In the nose of an air cylinder, a rubber rod seal is held by an internal retaining ring. The ring has an open gap, and soft rubber would creep into it. Something flat must stand between the two.

Measured from the ring's face, toward the seal:
- Ring: 13.6 mm bore, with a 30 degree gap.
- Housing: a ramp narrows from 17.8 mm at 0.1 to 17 mm at 0.79. The seal's heel should sit in the full bore.
- Seal: heel 17.1 mm outside. Its wiper lip, 13.5 mm at the root, passes forward through this part.
- Air loads the seal over the area between the 17 mm bore and a rod section of 86 mm², at 10 bar and 15 bar on test.
- Must lift out when the seal is changed. Dusty, sometimes damp. 10,000 a year.

A plain flat ring does this, pierced and blanked in one stroke of a compound die and tumbled to take off the burr that would cut the rubber. Stainless 304 needs no plating against damp.

Its thickness is set by the housing's ramp. At 0.76 mm it brings the seal's heel to within 0.03 mm of the full 17 mm bore.

The outside, 16.8 mm, leaves 0.1 mm all round, so the washer drops in and out freely and still gives the rubber little to creep into. The bore, 13.7 mm, clears the wiper's root by the same 0.1 mm.

That leaves a web 1.55 mm wide, twice the thickness, which blanks without twisting. Air pushes on it with 1 MPa x 141 mm² = 141 N, or 211 N on test, and the ring backs it except across the gap.

The model, in OpenSCAD:

```openscad
// Seal washer.

$fn = 96;

washer_d = 16.8;
washer_bore = 13.7;
washer_t = 0.76;

eps = 0.01;

module ring(d, bore, thickness) {
    difference() {
        cylinder(d = d, h = thickness);
        translate([0, 0, -eps])
            cylinder(d = bore, h = thickness + 2 * eps);
    }
}

ring(washer_d, washer_bore, washer_t);
```
